A welded mower frame needs a piece that joins its front cross tube to each side rail across a cut-off corner. Both neighbours are square tubes, 50 mm outside with 6 mm corner radii, with their axes at one height. From the point where those axes would cross, the front tube ends 120 mm inboard and the rail starts 120 mm aft; each end is cut at 22.5 degrees to square, and both tubes have vent holes near the joint. When the machine rests against a tree, the front tube passes on up to 2400 N aft and 290 N m about the vertical. The frame is powder coated and lives outdoors, and 600 pieces are needed a year.

The piece has to carry bending between two mitred tube ends, so a tube of the same outside size lets the weld run all round with no step. I use 50 × 50 × 3 S235, whose section modulus is 7.8 cm³. The 2400 N acts 120 mm inboard of the rail's axis, so at the rail's end it can add 288 N m to the 290: 578 N m gives 74 MPa, and the thrust along the tube adds 3. That makes 77 MPa, a third of 235.

The axis runs 120 mm across and 120 mm aft, which makes it 120 × √2 = 169.7 mm long at 45 degrees. Splitting each 45-degree turn equally gives 22.5-degree mitres that match the neighbours' cut ends. The two mitres lean opposite ways, so the outer side is longer than the inner one, and one piece turned over serves either corner.

Two saw cuts finish it. A bent tube would need a bender and a radius that the neighbours' straight mitres do not match. It has no vent of its own, because its open ends breathe through the neighbours' holes.

CAD program (build123d, mm):

```python
"""Corner tube."""

from math import radians, sqrt, tan
from build123d import *

TUBE, TUBE_WALL, TUBE_R = 50, 3, 6
CORNER = 120
MITRE = 22.5


def hollow_section(size, wall, r):
    with BuildSketch(Plane.YZ) as sketch:
        RectangleRounded(size, size, r)
        RectangleRounded(size - 2 * wall, size - 2 * wall, r - wall, mode=Mode.SUBTRACT)
    return sketch.sketch


def sawn(length, start=0, end=0, size=TUBE, wall=TUBE_WALL, r=TUBE_R):
    """Square tube along x from 0, its ends mitred about z."""
    with BuildPart() as tube:
        extrude(Pos(-size) * hollow_section(size, wall, r), length + 2 * size, dir=(1, 0, 0))
        split(bisect_by=Plane((0, 0, 0), z_dir=(1, -tan(radians(start)), 0)), keep=Keep.TOP)
        split(bisect_by=Plane((length, 0, 0), z_dir=(1, -tan(radians(end)), 0)), keep=Keep.BOTTOM)
    return tube.part


with BuildPart() as tube:
    add(sawn(CORNER * sqrt(2), MITRE, -MITRE))

result = tube.part
```
